A robot's shin wears a soft foam cover over a metal plate on each side. We need the panel that closes the recess at the knee and also holds the cover on. Heights count from the knee's axis, depths inward from the recess's floor.

- Recess: its floor is 54.6 mm wide, from 22.3 mm above the axis to 100.3 mm below. Top corners have a 26.3 mm radius, lower ones 16.3 mm. From the floor the rim is bevelled outward, at 62 degrees to the holes' axes. At its upper and lower ends the cover's surface stands about 3 mm above the floor; toward the long sides it falls away.
- Four 4.5 mm holes go through cover and plate, 15.5 mm either side of the middle, 48 and 86 mm below the axis.
- The plate lies from 9.4 to 15.4 mm deep. Nothing may stand out behind it.
- It is pulled off by hand for service, and gets knocked when the robot falls.
- 4,000 a year are needed.

The panel has to hold without loose fixings and bear knocks, so I mould it in TPU with its pegs in one piece.

Four pegs of 4.7 mm press into the 4.5 mm holes. The 0.2 mm squeeze grips the metal plate, and the cover is trapped between plate and panel. The pegs are 14.9 mm long, so they use nearly all of the plate's thickness and end 0.5 mm short of its inner face.

The face is 54 x 122 mm, 0.3 mm inside the recess's floor all round. At the upper and lower ends the bevel widens that gap to about 6 mm at the cover's surface. At 3 mm thick it lies about level with the cover at its upper and lower ends. Along the sides it stands proud, so a 2 mm radius softens the rim.

All pegs point one way, so the mould opens straight without slides.

CAD program (CadQuery, mm):

```python
"""Knee panel. Its pegs go through the shin cover into the plate, and hold both on.
It is drawn lying flat: y is the height from the knee's axis, z = 0 is the recess's floor, and z points outward."""

import cadquery as cq

FACE = 37  # a fork's inner face from the limb's middle
PANEL_PEGS = [(x, z) for x in (-15.5, 15.5) for z in (-48, -86)]
NIP = 0.4
PANEL_TOP = 22
PANEL_END = -100
PANEL_W = 54
PANEL_SEAT = 52.4
PANEL_T = 3
PANEL_PEG_L = PANEL_SEAT - FACE - 0.5
CLEAR = {2: 2.4, 2.5: 2.9, 3: 3.4, 4: 4.5, 5: 5.5}


def posts(spots, d, height):
    return cq.Workplane("XY").pushPoints(spots).circle(d / 2).extrude(-height)


panel = (
    cq.Workplane("XY")
    .center(0, (PANEL_TOP + PANEL_END) / 2)
    .rect(PANEL_W, PANEL_TOP - PANEL_END)
    .extrude(PANEL_T)
    .edges("|Z and >Y").fillet(PANEL_W / 2 - 1)
    .edges("|Z and <Y").fillet(16)
    .faces(">Z").edges().fillet(2)
    .union(posts(PANEL_PEGS, CLEAR[4] + NIP / 2, PANEL_PEG_L))
)

result = panel
```
